This part joins a robot arm's tube to a worm gearbox and holds the gearmotor that sits inside the tube. Distances run back from the gearbox's face, along the worm's axis.

- Gearbox: face 50 mm wide, 32 mm bore, four M4 threads at ±20, ±20.
- Worm's thrust bearing: 28 mm across, 7.5 mm long, in that bore; it pushes back with up to 3.9 kN.
- Gearmotor: 36 mm across, its face at 4 mm, 16 mm pilot, 10 mm shaft, four M3 threads on a 22 mm circle.
- Tube: 44.96 mm outside, its end at 6 mm, with three M3 threads 18 mm from that end, one on each of three sides.

The joint carries 110 N m of bending and 10 N m of twist. The motor must come out for repair without harming the tube. Rain and dust outside. We make 120 a year.

The motor has to come out, so the tube is clamped and not bonded. I mill the socket from 7075-T6, since its collar is thin and highly loaded.

A 50 mm square flange, 6 mm thick, takes the gearbox's four screws. The worm's 3.9 kN puts about 1 kN on each, and 110 N m across their 40 mm adds about 1.4 kN to two of them. That makes 2.4 kN; a stainless M4 of class A2-70 yields at 3.95 kN, so they hold. A 31.96 mm spigot centres it in the gearbox and surrounds the thrust bearing. A recess behind leaves a 4 mm web for the motor, with countersunk screws.

The collar is 25 mm long with a 2.3 mm wall. A slit along it, and another across just behind the flange, form a T. The flange would otherwise hold the collar open; the cross slit frees it to close when two M4 screws pull the lugs together. About 260° of the ring remains there, and 110 N m gives about 67 MPa.

Three radial holes let M3 screws set the tube's angle. They also back up the clamp: 10 N m at 22.5 mm is about 150 N each.

The cross slit bares the joint between the tube's end and the flange, and a dry joint there would let rain and dust through to the motor. I therefore fit the tube's end and the gearbox's face with flange sealant, and the three M3 screws with thread sealant. All of them still come apart for repair; the old sealant is then cleaned off and renewed.

The model, in OpenSCAD:

```openscad
/* Tube socket. Its collar is slit in a T and clamps the tube, which three radial screws clock.

The gearbox's face is z = 0, and the tube lies toward -Z.
That face and the tube's end are fitted with flange sealant, the radial screws with thread sealant. */

$fn = 96;
eps = 0.01;

BOX_HALF = 25;
MOTOR_PCD = 22;
FLANGE_SCREWS = [for (a = [-20, 20], b = [-20, 20]) [a, b]];
FLANGE_T = 6;
MOTOR_WEB = 4;
CLAMP_Y = 29.5;
CLAMP_HALF = 8;
CLAMP_SLIT = 4.2;
CLAMP_SCREWS = [-15, -25.5];
COLLAR_L = 25;
SPIGOT_H = 7.5;
TUBE_D = 45;
TUBE_SCREW = 18;
CLEARANCE_3 = 3.4;
CLEARANCE_4 = 4.5;


module ring(pcd, count) {
    for (k = [0 : count - 1])
        rotate(360 * k / count) translate([pcd / 2, 0, 0]) children();
}

module pad(width, height, radius) {
    offset(r = radius)
        square([width - 2 * radius, height - 2 * radius], center = true);
}

// A hole whose mouth lies at the origin and looks along +Z.
module hole(d, depth, lead_in = 0) {
    translate([0, 0, -depth]) cylinder(d = d, h = depth + eps);
    if (lead_in > 0)
        translate([0, 0, -lead_in])
            cylinder(r1 = d / 2, r2 = d / 2 + lead_in + eps, h = lead_in + eps);
}

module countersunk(d, clearance, depth) {
    hole(clearance, depth, (2.24 * d - clearance) / 2);  // ISO 10642 head
}

// The spigot round the worm's thrust bearing.
module spigot() {
    d = 31.96;
    size = 0.3;
    difference() {
        union() {
            translate([0, 0, -eps]) cylinder(d = d, h = SPIGOT_H - size + eps);
            translate([0, 0, SPIGOT_H - size])
                cylinder(d1 = d, d2 = d - 2 * size, h = size);
        }
        translate([0, 0, SPIGOT_H]) {
            hole(29, SPIGOT_H + 2 * eps);
            ring(MOTOR_PCD, 4) hole(8.2, SPIGOT_H + 2 * eps);  // room for the countersink
        }
    }
}

// The flange, with the gearmotor's pilot and screw holes.
module flange() {
    difference() {
        translate([0, 0, -FLANGE_T])
            linear_extrude(FLANGE_T) pad(2 * BOX_HALF, 2 * BOX_HALF, 4);
        translate([0, 0, -FLANGE_T]) rotate([180, 0, 0]) hole(37, FLANGE_T - MOTOR_WEB);
        translate([0, 0, -MOTOR_WEB]) rotate([180, 0, 0]) hole(16, 2.2, 0.3);
        hole(11, MOTOR_WEB);
        ring(MOTOR_PCD, 4) countersunk(3, CLEARANCE_3, MOTOR_WEB + eps);
        for (spot = FLANGE_SCREWS)
            translate(spot) hole(CLEARANCE_4, FLANGE_T + eps);
    }
}

module collar_profile() {
    offset(r = -3.2) offset(delta = 3.2) {
        circle(24.8);
        translate([0, CLAMP_Y - 4]) pad(2 * CLAMP_HALF, 16, 1.5);
    }
}

module collar() {
    end = -FLANGE_T - COLLAR_L;
    difference() {
        translate([0, 0, end]) linear_extrude(COLLAR_L + eps) collar_profile();
        translate([0, 0, end]) rotate([180, 0, 0]) hole(TUBE_D, COLLAR_L + 2 * eps, 0.5);

        // The slit's T
        translate([-CLAMP_SLIT / 2, 15, end - eps])
            cube([CLAMP_SLIT, 20, COLLAR_L + 3 * eps]);
        translate([-BOX_HALF, 15, -FLANGE_T - CLAMP_SLIT])
            cube([2 * BOX_HALF, 20, CLAMP_SLIT + 2 * eps]);

        for (spot = FLANGE_SCREWS)  // room for the screws' heads
            translate([spot[0], spot[1], end])
                rotate([180, 0, 0]) hole(7.4, COLLAR_L + 2 * eps);

        for (screw = [[1, CLEARANCE_4], [-1, 4]], z = CLAMP_SCREWS)
            translate([screw[0] * CLAMP_HALF, CLAMP_Y, z])
                rotate([0, screw[0] * 90, 0]) hole(screw[1], CLAMP_HALF);

        // Radial holes round the tube
        for (way = [0, 180, 270])
            rotate(way) translate([25, 0, -FLANGE_T - TUBE_SCREW])
                rotate([0, 90, 0]) hole(CLEARANCE_3, 6.5);
    }
}

union() {
    flange();
    collar();
    spigot();
}
```
